- Carries the torque from a toothed-belt pulley to the upright shaft that turns a grinder's wafer chuck.
- Datum: the shaft's axis and its lower end. The pulley's seat is 29.98 mm in diameter and runs from the end up to a shoulder at 26.5 mm.
- The shaft's end is bored 18 mm wide for the first 6 mm, then tapped M16 to a depth of 23 mm. The shaft's keyway will be cut to suit this part, and mustn't break into that bore.
- The aluminium pulley fills the whole seat. Its keyway is 8 mm wide, with its floor 18.36 mm from the axis. A set screw a quarter turn away holds the pulley endways.
- Torque: 7 N m steady, 21 N m at the motor's peak, in both directions, at up to 300 rpm.
- Dry, below the splash covers.
- 60 pieces a year.

A standard parallel key does this: 8 x 7 x 20 with round ends, DIN 6885 A, in C45. It is bought, cut from key steel with its ends milled.

The pulley's keyway sets the width of 8. The key's underside lies 11 from the axis, which leaves 2 mm of shaft over the 18 bore. Its top then lies at 18, and 0.36 stays free under the keyway's floor, so the key drives by its flanks and doesn't push the pulley off centre.

With 20 of the seat's 26.5 mm used, the shaft's pocket can be closed at both ends, and the key can't wander out.

At 21 N m the flank carries 21 / 0.015 = 1,400 N. Only the straight 12 mm count, and 3 mm stand out of the shaft: 1,400 / (12 × 3) = 39 MPa on the aluminium, which is the softer side. The key itself is sheared with 1,400 / 146 mm² = 10 MPa.

The part in CadQuery (millimetres):

```python
"""Pulley key.

The origin is the middle of the key's underside, 11 from the shaft's axis
and 13 above its lower end. x runs along the shaft, z outward from its axis."""

import cadquery as cq

PULLEY_KEY = (12, 8)
KEY_H = 7

# A round-ended bar along x; length is between the centres.
length, width = PULLEY_KEY
result = cq.Workplane("XY").slot2D(length + width, width).extrude(KEY_H)
```
